- Closes one end of a patio roof's gutter and of the round fascia in front of it. Either end may be served.
- Datum: the post's inner face (out is positive) and the gutter's underside. All in mm.
- Trough: from 12 to 125.5 out, floor at 2.5; water may stand 86 high.
- Fascia: from 128 out, quarter circles of radius 61 with a 13 flat between them, from 0 to 135 high.
- A lip hangs to -20 beside the post, whose outer side is flush with the gutter's end.
- On the house side, the end of a roof beam is flush too. Its open slot, between 79 and 94 high, reaches back to -33 and should be hidden.
- Screw ports for 4.2 mm screws at (1, 5), (7.5, 80), (132.5, 4.5), (132.5, 130.5) and (184.5, 79.5).
- Load: 4 N of water. Must not leak.
- Outdoors. 4,000 a year.

Water pushes with only 4 N, so stiffness for handling and a flat face for sealant decide the plate, not strength. I use 2 mm 5052-H32 sheet, laser cut, tumbled to take off the burrs and powder coated. At 4,000 a year the outline needs no press tool.

It has no bends and no countersinks, so one plate serves both ends of the gutter.

The front follows the fascia with a margin of 2 mm, which hides the sawn edge and leaves a corner for the sealant. The bottom goes down to -22 mm and covers the lip. On the house side the edge slants from -43 mm near the bottom to -28 mm at the top, which takes in the beam's slot.

The five holes are 5.5 mm for 4.2 mm screws, so they find their ports in two separate profiles. Outer corners are rounded by 2 mm.

CAD program (CadQuery, mm):

```python
"""Gutter end plate."""

import math

import cadquery as cq

TROUGH_BACK = 12
TROUGH_FRONT = 128
TROUGH_H = 82
LIP = 20
FASCIA_R = 61
FASCIA_H = 135
PORT_IN = 4.5
PLATE_T, PLATE_MARGIN = 2, 2
GUTTER_PLATE_BACK = [(-28, FASCIA_H + PLATE_MARGIN), (-43, 8), (-5, -LIP - PLATE_MARGIN)]  # corners on the house side
PLATE_HOLE = 5.5
GUTTER_PORTS = [(1, 5, 90), (TROUGH_BACK - PORT_IN, 80, -90)]  # outward, up, and the way that the mouth opens
FASCIA_PORTS = [(TROUGH_FRONT + PORT_IN, PORT_IN, 45), (TROUGH_FRONT + PORT_IN, FASCIA_H - PORT_IN, -45),
                (TROUGH_FRONT + FASCIA_R - PORT_IN, TROUGH_H - 2.5, 225)]

GUTTER_PLATE_HOLES = [(x, y) for x, y, _ in GUTTER_PORTS + FASCIA_PORTS]

toe = (TROUGH_FRONT, -LIP - PLATE_MARGIN)
corners = [*GUTTER_PLATE_BACK, toe, (TROUGH_FRONT, -PLATE_MARGIN)]
plate_r = FASCIA_R + PLATE_MARGIN


def at_corner(edge):
    center = edge.Center()
    return any(math.dist((center.x, center.y), corner) < 0.01 for corner in corners)


plate = (
    cq.Workplane("XY")
    .moveTo(*GUTTER_PLATE_BACK[0])
    .lineTo(TROUGH_FRONT, FASCIA_H + PLATE_MARGIN)
    # two quarter circles with a flat band between them, in front of the gutter's front face
    .tangentArcPoint((plate_r, -plate_r), relative=True)
    .line(0, -(FASCIA_H - 2 * FASCIA_R))
    .tangentArcPoint((-plate_r, -plate_r), relative=True)
    .lineTo(*toe)
    .lineTo(*GUTTER_PLATE_BACK[2])
    .lineTo(*GUTTER_PLATE_BACK[1])
    .close()
    .extrude(PLATE_T)
    .edges("|Z")
    .filter(at_corner)
    .fillet(2)
)

holes = (
    cq.Workplane("XY")
    .pushPoints(GUTTER_PLATE_HOLES)
    .circle(PLATE_HOLE / 2)
    .extrude(PLATE_T)
)

result = plate.cut(holes)
```
